Twelve of these make the winding of a three-phase servo motor, four in series to a phase. It sits on one tooth. x is across the tooth, y outward from the motor's axis, z along it from the middle of a 36 mm stack.

- Former: sides at x ±6.35, cheeks at y 37.9 and 48.3, bridges 1.2 mm above the stack's ends, cheeks 6.5 mm high.
- The next coils stand at 30° either side and must not touch.
- Torque: each series turn of a phase gives 0.0047 N·m per ampere. The motor needs 2.4 N·m at 5.4 A, with about a tenth over for losses.
- Both ends go through a board lying from z 24.5 to 26.1, in 1.4 mm holes at (6.9, 38.5) and (-10.4, 43.1), for soldering.
- 144,000 a year.

2.4 N·m at 5.4 A is 0.444 N·m per ampere, or 95 turns a phase. With a tenth over that becomes 104, so each coil has 26.

Enamelled copper wire of 1.1 mm carries 5.4 A at 5.7 A/mm² and takes 1.15 mm with its enamel. Nine rows of it fill the 10.4 mm between the cheeks. The turns lie in four layers of 8, 7, 7 and 4. The last one stays near the yoke, where the slot is widest, and keeps neighbouring coils more than 1 mm apart.

The wire is wound on the tooth. It steps to the next row at one end of the stack and crosses straight at the other, so the layers stay in order. Start and finish both leave toward the board and end 0.7 mm above it for the solder.

The model, in CadQuery:

```python
"""Coil. z = 0 is the middle of the stack."""

import cadquery as cq

SHEETS = 72
SHEET_T = 0.5
STACK_Z = 20
STACK = SHEETS * SHEET_T
STACK_END_Z, STACK_MID_Z = STACK_Z + STACK, STACK_Z + STACK / 2
TOOTH_W = 10.5
SHOE_Y = 36.8
YOKE_Y = 49.4
LINER_T = 1.1
BRIDGE_H = 1.2
CHEEK_H = 6.5
WIRE_D, WIRE_PITCH = 1.1, 1.15  # bare, and over the enamel
LAYERS = [(0, 8), (8, 1), (1, 8), (8, 4)]  # first and last row of each layer, counted outward from the shoe: 26 turns
RING_BOARD_T = 1.6
RING_BOARD_Z = STACK_END_Z + CHEEK_H
COIL_LEAD_END_Z = RING_BOARD_Z + RING_BOARD_T + 0.7


def layer_radius(layer):
    return BRIDGE_H + (layer + 0.5) * WIRE_PITCH


def layer_x(layer):
    return TOOTH_W / 2 + LINER_T + (layer + 0.5) * WIRE_PITCH


def row_y(row):
    return (SHOE_Y + YOKE_Y) / 2 + (row - max(LAYERS[0]) / 2) * WIRE_PITCH


def coil_legs():
    """Each run of the wire through a slot, as its place and the radius of the two corners after it.
    The wire steps to the next row at the tooth's -z end, and climbs to the next layer at its +z end, where the board lies."""
    legs = []
    for layer, (first, last) in enumerate(LAYERS):
        step = 1 if last > first else -1
        for row in range(first, last, step):
            legs += [(cq.Vector(side * layer_x(layer), row_y(r), 0), layer_radius(layer)) for side, r in ((1, row), (-1, row + step))]
    return legs


legs, lead, heading = coil_legs(), cq.Vector(0, 0, COIL_LEAD_END_Z - STACK_MID_Z), cq.Vector(0, 0, -1)
start = point = legs[0][0] + lead
edges = []
for (here, r), (there, _) in zip(legs, legs[1:]):
    end, across = heading * (STACK / 2), (there - here).normalized()
    corner_1 = here + end + (heading + across) * r
    corner_2 = there + end + (heading - across) * r
    edges += [
        cq.Edge.makeLine(point, here + end),
        cq.Edge.makeTangentArc(here + end, heading, corner_1),
        cq.Edge.makeLine(corner_1, corner_2),
        cq.Edge.makeTangentArc(corner_2, across, there + end),
    ]
    point, heading = there + end, heading * -1
edges.append(cq.Edge.makeLine(point, legs[-1][0] + lead))
wire = cq.Wire.assembleEdges(edges)

coil = (
    cq.Workplane("XY", origin=start.toTuple())
    .circle(WIRE_D / 2)
    .sweep(wire, transition="transformed")
)

result = coil
```
